- The job: hold a drone's arm tube and swing it on a fixed hinge root.
- Datum: the root's seat on the body, x along the straight arm.
- Root: fork gap 32.3 mm, 8 mm pin parallel to z at x 52, y 30; butt face at x 82, 52 mm across. When the arm has folded 109° toward +y, a face at y 24.5 must stop it. That face ends at x 43; from there to the butt face a slot as wide as the fork gap opens the root's +y side into its bore, which widens from 43 mm across to 44.2 mm at the butt face.
- Bushes for the pin: 10 mm outside, 8.5 mm long, one from each side, flanges outward and 1 mm thick (1.15 mm on the nose and tail arms).
- Tube: carbon, 40 mm outside, starting at x 88.
- A locking collar slides over everything beyond x 67. Its thread is 49.7 mm inside, it pulls on a shoulder near x 90, and behind that it is 45.5 mm inside.
- Leads and an 8 mm hose run through.
- Rotor thrust of 255 N at x 795.
- Wet, with crop chemicals. Yearly need: 12,000.

Casting suits a shape that is half knuckle, half sleeve, and the number pays for a die. A380 gets its precision from a few cuts afterwards: tube seat, butt face, knuckle ends and bush bore.

The sleeve is 45 mm outside and 40.4 mm inside, which leaves 0.2 mm of glue round the tube over 60 mm. At its root thrust gives 255 × 0.704 = 180 N m on 3,130 mm³, or 57 MPa even if the tube helps nothing. Two M2.5 cross holes at x 120 take set screws that key the tube.

A 49.4 mm ring forms the shoulder for the collar. The tongue to the knuckle stays within 24.4 mm of the axis, so the collar's thread passes over it. It is cored from both sides to an I-section, which avoids a thick lump of metal. A heel on the knuckle meets the stop face at 109°. The cable way is 32 mm wide and set 2 mm away from the tongue.

The part in CadQuery (millimetres):

```python
"""Hinge socket."""

from math import radians, tan
import cadquery as cq

CORE_DRAFT = 0.7
TUBE_START = 88
FOLD = 109
JOINT_X = 82
PIN_X = 52
PIN_Y = 30
KNUCKLE_R = 9
KNUCKLE_W = 30
STOP_Y = 24.5
HEEL = 15
TONGUE_Y = 12
TONGUE_R = 24.4
BUSH_D = 10
LOCK_X = 67
RING_D, RING_X, SLEEVE_D, SLEEVE_BORE, SLEEVE_END, KEY_X = 49.4, 90, 45, 40.4, 148, 120  # glass beads in the epoxy keep a 0.2 glue line round the tube
SLEEVE_LEAD, BUTT_STOCK, BUTT_PAD = 0.6, 0.3, (5, KNUCKLE_W / 2 + 0.3)  # the butt face is milled round a pad under the tongue
KNUCKLE_STOCK = 0.3  # the knuckle's ends are milled to fit the fork
KEY_D = 2.5
UP, DOWN = (0, 0, 1), (0, 0, -1)
ALONG_X = (1, 0, 0)


def slope(angle):
    return tan(radians(angle))


def revolved(points, origin=(0, 0, 0), direction=ALONG_X):
    """A (radius, height) outline revolved about the direction through the origin."""
    solid = cq.Workplane("XZ").polyline(points).close().revolve(360, (0, 0, 0), (0, 1, 0))
    return cq.Workplane(obj=solid.val().moved(cq.Plane(origin, (0, 1, 0), direction).location))


def post(tip, direction, d, length, draft=1.0):
    """A boss or core pin that is d across at its tip and widens toward its root."""
    return revolved([(0, 0), (d / 2, 0), (d / 2 + length * slope(draft), length), (0, length)], tip, direction)


SOCKET_MOUTH, MOUTH_OFFSET = 32, 2  # the cable way lies off centre, and runs on as a trough along the tongue
SOCKET_WAY = [(0, 0), (SOCKET_MOUTH / 2 + 1, 0), (SOCKET_MOUTH / 2, JOINT_X), (SOCKET_MOUTH / 2 + 0.3, RING_X), (0, RING_X)]


def socket_casting(stock=0.5):
    pin = (PIN_X, PIN_Y, 0)
    # the heel lands on the root's stop face when the arm is folded
    heel = (
        cq.Workplane("XY", origin=pin)
        .transformed(rotate=(0, 0, -FOLD))
        .polyline([(0, 7.5), (-HEEL, 0), (-HEEL, STOP_Y - PIN_Y), (0, STOP_Y - PIN_Y)])
        .close()
        .extrude(KNUCKLE_W / 2, taper=CORE_DRAFT)
    )
    tongue = (
        cq.Workplane("XY")
        .polyline([(PIN_X - 7, 26), (PIN_X + 10, TONGUE_Y), (JOINT_X - 8, TONGUE_Y), (JOINT_X - 2.5, TONGUE_Y - 2), (JOINT_X + 0.5, TONGUE_Y - 6),
                   (JOINT_X + 3, TONGUE_Y), (JOINT_X + 3, 25), (PIN_X + 4, PIN_Y - 1)])
        .close()
        .extrude(KNUCKLE_W / 2, taper=CORE_DRAFT)
    )
    end = KNUCKLE_W / 2 + KNUCKLE_STOCK
    knuckle = revolved([(0, 0), (KNUCKLE_R, 0), (KNUCKLE_R - end * slope(CORE_DRAFT), end), (0, end)], pin, UP)
    # cored from both sides, so that the tongue is an I-section; it flares into the ring
    core = (
        cq.Workplane(cq.Plane((PIN_X + 20, TONGUE_Y + 6, KNUCKLE_W / 2), (1, 0, 0), DOWN))
        .placeSketch(cq.Sketch().rect(19, 3).vertices().fillet(1.2))
        .extrude(KNUCKLE_W / 2 - 3, taper=3)
    )
    half = (
        knuckle.union(tongue)
        .union(heel)
        .cut(core)
        .cut(post((PIN_X + 6.5, 21.5, 2), UP, 3.6, KNUCKLE_W / 2, 2))
    )
    socket = half.union(half.mirror("XY"))
    socket = socket.cut(revolved([(TONGUE_R, LOCK_X - 0.5), (TONGUE_R, RING_X), (PIN_Y + 2, RING_X), (PIN_Y + 2, LOCK_X - 4)]))  # the collar passes over the tongue
    butt = JOINT_X - BUTT_STOCK
    socket = socket.union(
        revolved([(0, butt), (RING_D / 2, butt), (RING_D / 2, RING_X), (SLEEVE_D / 2, RING_X + 1), (SLEEVE_D / 2, SLEEVE_END), (0, SLEEVE_END)])
    )
    bore = SLEEVE_BORE / 2 - stock
    socket = socket.cut(revolved(SOCKET_WAY, (0, -MOUTH_OFFSET, 0)))
    socket = socket.cut(
        revolved([(0, TUBE_START + stock), (bore - 0.4, TUBE_START + stock), (bore + 0.25, SLEEVE_END), (0, SLEEVE_END)])
    )
    for side in (UP, DOWN):
        socket = socket.cut(post(pin, side, BUSH_D - 1.5, KNUCKLE_W, 1.5))
    return socket


socket = socket_casting()
r, skin, lead = SLEEVE_BORE / 2, SLEEVE_D / 2, SLEEVE_END - SLEEVE_LEAD / slope(30)
socket = socket.cut(revolved([(0, TUBE_START), (r, TUBE_START), (r, lead), (r + SLEEVE_LEAD, SLEEVE_END), (0, SLEEVE_END)]))
socket = socket.cut(revolved([(skin, lead), (skin + 1, SLEEVE_END), (skin - SLEEVE_LEAD, SLEEVE_END)]))

butt_face = cq.Workplane("YZ", origin=(JOINT_X, 0, 0))
pad = butt_face.center(BUTT_PAD[0] + RING_D / 2, 0).rect(RING_D, 2 * BUTT_PAD[1]).extrude(-1)
socket = socket.cut(butt_face.circle(RING_D / 2 + 1).extrude(-1).cut(pad))

for side in (1, -1):
    socket = socket.cut(
        cq.Workplane("XY", origin=(PIN_X, PIN_Y, side * KNUCKLE_W / 2)).circle(KNUCKLE_R).extrude(side)
    )

bush_hole = cq.Workplane("XY", origin=(PIN_X, PIN_Y, 0)).circle(BUSH_D / 2).extrude(KNUCKLE_W / 2, both=True)
key_holes = cq.Workplane("XY", origin=(KEY_X, 0, 0)).circle(KEY_D / 2).extrude(RING_D / 2, both=True)
result = socket.cut(bush_hole).cut(key_holes)
```
